Fingers must stay out of a toothed-belt stage, and the fitter must still get at the belt to tension it. This part closes the housing's open side.

Along the line from the screw's axis (x = 0) to the drive's axis (x = 125), the housing's rim is 43 wide with half-round ends, centred at x = -20 and x = 137.5. Its wall is 2.5 thick. Two pillars, 10 in diameter and flush with the rim, stand inside the belt's loop at x = 48 and x = 80, each with an M4 thread 10 deep. The rotating end screws finish at least 1.2 below the rim. Allow for a hand pushing with 100 N. The housing need only keep out fingers and coarse dirt. Sixty a year.

Nothing has to stand out from this cover or reach into it, so a flat laser-cut sheet is enough, in 5052 aluminium. It follows the rim exactly: 43 wide and 157.5 + 43 = 200.5 long.

The rim supports it all round, so it needs only the two M4 screws into the pillars, and the belt is open once these are out. The holes are 4.5.

I check the thickness against the hand load, because one end screw turns only 1.2 below. Between the walls the span is 38. I count only a strip 38 wide: 100 N in the middle gives 950 N mm on a section modulus of 25 mm³, or 37 MPa at 2 mm thick. That is far below yield, and the sheet hardly moves. The seam is plain metal on metal, which keeps out fingers but not fine dust or water.

The model, in FreeCAD:

```python
"""Belt cover."""

import FreeCAD as App
import Part
from FreeCAD import Vector

CLEARANCE = {2.5: 2.9, 3: 3.4, 4: 4.5, 5: 5.5, 6: 6.6, 8: 9}
LID_T = 2
BELT_PITCH = 5
BELT_TEETH = 70
PULLEY_TEETH = 20
DRIVE_Y = (BELT_TEETH - PULLEY_TEETH) * BELT_PITCH / 2
BELT_CASE_R = 21.5
BELT_CASE_ENDS = (-20, DRIVE_Y + 12.5)
BELT_COVER_SCREWS = (48, 80)


def belt_case_outline(r):
    x0, x1 = BELT_CASE_ENDS
    edges = [
        Part.LineSegment(Vector(x0, -r, 0), Vector(x1, -r, 0)).toShape(),
        Part.Arc(Vector(x1, -r, 0), Vector(x1 + r, 0, 0), Vector(x1, r, 0)).toShape(),
        Part.LineSegment(Vector(x1, r, 0), Vector(x0, r, 0)).toShape(),
        Part.Arc(Vector(x0, r, 0), Vector(x0 - r, 0, 0), Vector(x0, -r, 0)).toShape(),
    ]
    return Part.Face(Part.Wire(edges))


cover = belt_case_outline(BELT_CASE_R).extrude(Vector(0, 0, LID_T))
for x in BELT_COVER_SCREWS:
    cover = cover.cut(Part.makeCylinder(CLEARANCE[4] / 2, LID_T, Vector(x, 0, 0)))

result = cover
Part.show(result)
```
